Operators should be able to read the angle of a rotary table by eye. Please design the fixed mark beside its scale.

The faceplate is 125 mm across. Its rim carries a groove every 5 degrees, rising from the lower edge, in turn 3 and 4.5 mm long. That edge runs 7 mm above the flat top of the cradle. Between them lies a fixed seal retainer, 140 mm across and 6 mm high, on the same axis. The cradle offers one M4 thread, 8 mm deep, 81 mm from the axis.

The plate turns at 30 rpm and must never touch the mark. There is no load beyond coolant and chips. It must be possible to set the mark to zero at assembly. We build 300 tables a year, with one mark on each.

The mark has to reach from a screw outside the retainer to a rim inside it, so it bridges the retainer. It is a small finger, 22.5 x 10 x 10 mm, milled from 6061-T6, which does not rust in coolant.

Its tip ends 1 mm from the turning rim. Underneath, a step 6.5 mm high clears the retainer by 0.5 mm above and 0.5 mm at the side, and leaves a nose 3.5 mm thick. With no load, that is enough.

The top lies 10 mm above the cradle, level with the ends of the short grooves; the long ones rise 1.5 mm higher. An index line, 1 mm wide and 0.3 mm deep, runs 6.5 mm back from the tip.

A single M4 screw in a 4.5 mm hole holds it. Before the screw is tight, the finger can be swung a few degrees to set zero. The screw end is round.

The model, in CadQuery:

```python
"""Pointer. The origin is on the screw's axis, at the top of the cradle; the table's axis is at x = -81."""

import cadquery as cq

CLEAR = {3: 3.4, 4: 4.5, 5: 5.5, 6: 6.6, 8: 9, 10: 11, 12: 13.5}
FACE_D = 125
POINTER_R = 81
POINTER_W = 10
POINTER_H = 10
INDEX_L = 6
RETAINER_T = 6
RETAINER_D = 140
POINTER_TIP, POINTER_STEP = FACE_D / 2 + 1 - POINTER_R, RETAINER_D / 2 + 0.5 - POINTER_R

pointer = (
    cq.Workplane("XY")
    .moveTo(0, -POINTER_W / 2)
    .lineTo(POINTER_TIP, -POINTER_W / 2)
    .lineTo(POINTER_TIP, POINTER_W / 2)
    .lineTo(0, POINTER_W / 2)
    .threePointArc((POINTER_W / 2, 0), (0, -POINTER_W / 2))
    .close()
    .extrude(POINTER_H)
)

step = cq.Workplane("XY", origin=(POINTER_STEP - 20, 0, 0)).box(
    20, 20, RETAINER_T + 0.5, centered=(False, True, False)
)

# index line
index = (
    cq.Workplane("XY", origin=(POINTER_TIP, 0, POINTER_H))
    .slot2D(2 * INDEX_L + 1, 1)
    .extrude(-0.3)
)

result = (
    pointer.cut(step)
    .cut(index)
    .faces(">Z")
    .workplane(origin=(0, 0, POINTER_H))
    .hole(CLEAR[4])
)
```
